Each end of a trainer's cross tube carries a transport wheel, and this part joins the two. The steel tube is 35 mm outside with a 2 mm wall. Measured outward from the tube's end, the wheel's fixed 12 mm spindle starts at 3 mm and the turning wheel fills 4 to 26 mm. An M8 screw on the tube's axis clamps the spindle and reaches 12 mm into the tube. The machine weighs 43 kg and may briefly stand on one wheel, so allow 420 N across the wheel's middle. The joint is permanent and gets mopped around. Yearly need: 3,000.

The part has to turn an open tube end into a firm seat with an M8 thread. It is round all over, so I turn it from S235 bar, which welds readily to the tube, and tap it through.

A 30.7 mm spigot enters the 31 mm bore with 0.3 mm of play and centres the thread. It is 12 mm long, with a 1 mm chamfer to start it. The flange is as wide as the tube, so the weld runs round a flush joint and closes the end. At 3 mm thick it puts the spindle where it belongs and leaves 1 mm to the turning wheel.

Spigot and flange together give the screw almost 15 mm of thread. With 420 N acting 12 mm outside the flange, the moment is 5 Nm. If the screw's core took all of it, it would see about 190 MPa; in fact the clamped spindle shares it.

CAD program (build123d, mm):

```python
"""Axle plug."""

import math
from build123d import *

LEAD_IN = 0.5
BAR_D = 35
BAR_WALL = 2
PLUG_FLANGE, PLUG_L = 3, 12


def sin(angle):
    return math.sin(math.radians(angle))


def tan(angle):
    return math.tan(math.radians(angle))


def outline(points, plane=Plane.XY):
    """A closed outline. A third number rounds that corner, or chamfers it if negative."""
    corners = []
    for before, here, after in zip([points[-1], *points], points, [*points[1:], points[0]]):
        p, size = Vector(*here[:2]), here[2] if len(here) > 2 else 0
        back, on = (Vector(*before[:2]) - p).normalized(), (Vector(*after[:2]) - p).normalized()
        half = back.get_angle(on) / 2
        reach = size / tan(half) if size > 0 else -size
        crown = p + (back + on).normalized() * (size / sin(half) - size) if size > 0 else None
        corners.append((p + back * reach, crown, p + on * reach))
    with BuildSketch(plane) as sketch:
        with BuildLine():
            for (start, crown, end), following in zip(corners, [*corners[1:], corners[0]]):
                if crown is not None:
                    ThreePointArc(start, crown, end)
                elif start != end:
                    Line(start, end)
                Line(end, following[0])
        make_face()
    return sketch.sketch


def turned(profile):
    """Adds the body of revolution of a profile of (radius, z)."""
    revolve(outline(profile, Plane.XZ), Axis.Z)


seat = BAR_D / 2 - BAR_WALL - 0.15
with BuildPart() as part:
    turned([(4, -PLUG_L), (seat, -PLUG_L, -1), (seat, 0), (BAR_D / 2, 0), (BAR_D / 2, PLUG_FLANGE, -LEAD_IN), (4, PLUG_FLANGE)])

result = part.part
```
